The camera head of an outdoor robot turns without end round one fixed, hollow post. Heights are from the floor that the post stands on.

- Floor: 12 mm thick with a 30 mm hole; four M4 screws come up through it on a 44 mm circle.
- Lip seal for a 28 mm shaft: 12 to 18. The turning part above begins at 12.
- Two bearings 25 × 37 × 7: lower faces at 19 and 41.
- Worm wheel's hub: 25 mm bore, 48 to 76, held against turning by an M5 set screw at 58. Above it a 1.5 mm washer and a DIN 471 clip for 25 mm.
- Slip ring: 12.4 mm capsule, dropped in from the top, 24 deep, with a 20 mm flange. Two leads of 4 and 5 mm run down from it.
- Loads: 6 N m of torque at the hub; 165 N sideways at 158 mm.
- Damp air; 120 a year.

Seal, bearings, hub and clip all sit on one axis, so the post is turned in one piece with its flange. Stainless 303 cuts well and won't rust under the seal's lip.

A 54 × 8 mm flange holds four M4 threads and stays 4 mm below the turning part. A 29.96 mm spigot, 6 long, centres it in the floor's hole. Above, the shaft is 28 mm for the seal, and the step to 25 at 19 mm stops the lower bearing. The bearings' seat is ground.

The 12.5 mm bore takes the slip ring and both leads. At the lower bearing the side load gives 165 N × 139 mm = 23 N m, or 16 MPa in the hollow section, so the bore costs nothing that matters.

A flat 1 mm deep, from 53.5 to 65.5, gives the set screw a face to hold 6 N m on. The clip's groove begins at 77.5, right above the washer, and the post ends at 82.5.

The model, in build123d:

```python
"""Pan spindle."""

import math
from build123d import *

HEAD_Z = 1330
FOOT_FLOOR = 12
SPINDLE_PCD = 44
TABLE_Z = 1390
SHAFT_D = 25
SHAFT_FLAT = 11.5
TABLE_BOSS = 36
WHEEL_HUB = 18
WHEEL_FACE = 10
WHEEL_WASHER, CLIP_GROOVE = (42, 1.5), (23.9, 1.3)  # the washer's outside diameter and thickness; the root diameter and width of the DIN 471 clip's groove
CLIP_Z = WHEEL_HUB + WHEEL_FACE + WHEEL_WASHER[1]
Z = Vector(0, 0, 1)
CUT = Mode.SUBTRACT


def ring(pcd, count, start=0):
    return [(pcd / 2 * math.cos(a), pcd / 2 * math.sin(a)) for a in (math.radians(start + 360 * k / count) for k in range(count))]


def block(x, y, z, mode=Mode.ADD):
    """A box over three ranges; a single number is a half width."""
    spans = [sorted(v) if isinstance(v, tuple) else (-v, v) for v in (x, y, z)]
    add(Solid.make_box(*(b - a for a, b in spans), Plane(tuple(a for a, _ in spans))), mode=mode)


def rods(d, starts, way, length, mode=Mode.ADD):
    add([Solid.make_cylinder(d / 2, length, Plane(Vector(p), z_dir=way)) for p in starts], mode=mode)


def holes(d, starts, way, depth):
    rods(d, starts, way, depth, CUT)


def half_section(*corners):
    """Half the section of a round piece through (diameter, z) corners; a third number is a chamfer."""
    points, out = [Vector(c[0] / 2, 0, c[1]) for c in corners], []
    for k, (p, c) in enumerate(zip(points, corners)):
        out += [p + (q - p).normalized() * c[2] for q in (points[k - 1], points[(k + 1) % len(points)])] if len(c) > 2 else [p]
    return Face(Wire.make_polygon(out))


def turn(*corners, mode=Mode.ADD):
    revolve(half_section(*corners), Axis.Z, mode=mode)


PAN_BEARINGS = (TABLE_Z - TABLE_BOSS + 7, TABLE_Z - 7)
SPINDLE_TOP = TABLE_Z + CLIP_Z + 5

seat, clip, top = (z - HEAD_Z - FOOT_FLOOR for z in (PAN_BEARINGS[0], SPINDLE_TOP - 5, SPINDLE_TOP))
root, width = CLIP_GROOVE
with BuildPart() as spindle:
    turn((12.5, -6, 0.5), (29.96, -6, 0.5), (29.96, 0), (54, 0, 0.5), (54, 8, 0.5), (28, 8), (28, seat, 0.5), (SHAFT_D, seat), (SHAFT_D, clip), (root, clip), (root, clip + width),
         (SHAFT_D, clip + width), (SHAFT_D, top, 1), (12.5, top, 0.5))
    holes(4, ring(SPINDLE_PCD, 4, 45), Z, 8)
    block((SHAFT_FLAT, 20), 20, (clip - 24, clip - 12), CUT)

result = spindle.part
```
